This lever turns a front wheel's steel knuckle when a track rod pushes or pulls it. Datum is the knuckle's vertical pivot axis. The knuckle offers a neck of 32 mm diameter, 12 mm tall, above a flat shoulder of 40 mm. The rod's ball end takes an M8 bolt 75 mm straight aft of the axis, and its force, up to 900 N either way, acts about 13 mm above the shoulder.

The knuckle swings 29.3° inboard and 20.7° outboard. A fixed bracket has a vertical edge 21 mm aft and 32 mm inboard of the axis, and the lever must clear it at both ends of travel. It works in road splash. Left and right together make 40 a year.

The load lies almost in one plane, so a flat lever does it: 5 mm S235, laser cut and welded round the knuckle's neck through a 32.3 mm hole.

The bracket's edge sets the outline. At 29.3° a parallel arm as wide as the 42 mm ring would hit it. So the sides taper from the ring's 21 mm radius to 10 mm at the tip, which leaves 1.4 mm.

At the root the arm is 36 mm wide. There 900 N × 54 mm gives 45 MPa of bending. The rod runs 10 mm above the plate's middle, and that twist adds about 30 MPa of shear, rising to some 55 MPa near the narrow tip, still well inside S235. The bolt's hole is drilled to 8.2 mm after cutting, and it and its seats are kept free of powder so that the joint clamps on bare steel.

The model, in CadQuery:

```python
"""Steering arm."""

import math
import cadquery as cq


def sin(degrees):
    return math.sin(math.radians(degrees))


def cos(degrees):
    return math.cos(math.radians(degrees))


PLATE_T = 5
KNUCKLE_NECK = 32
ARM_L = 75
ARM_RING = 21
ARM_TIP = 10
ARM_PIN = 8.2

lean = math.degrees(math.asin((ARM_RING - ARM_TIP) / ARM_L))
ring, tip = (ARM_RING * sin(lean), ARM_RING * cos(lean)), (ARM_L + ARM_TIP * sin(lean), ARM_TIP * cos(lean))

arm = (
    cq.Workplane("XY")
    .moveTo(*ring)
    .threePointArc((-ARM_RING, 0), (ring[0], -ring[1]))
    .lineTo(tip[0], -tip[1])
    .threePointArc((ARM_L + ARM_TIP, 0), tip)
    .close()
    .moveTo(0, 0)
    .circle(KNUCKLE_NECK / 2 + 0.15)
    .moveTo(ARM_L, 0)
    .circle(ARM_PIN / 2)
    .extrude(PLATE_T)
)

result = arm
```
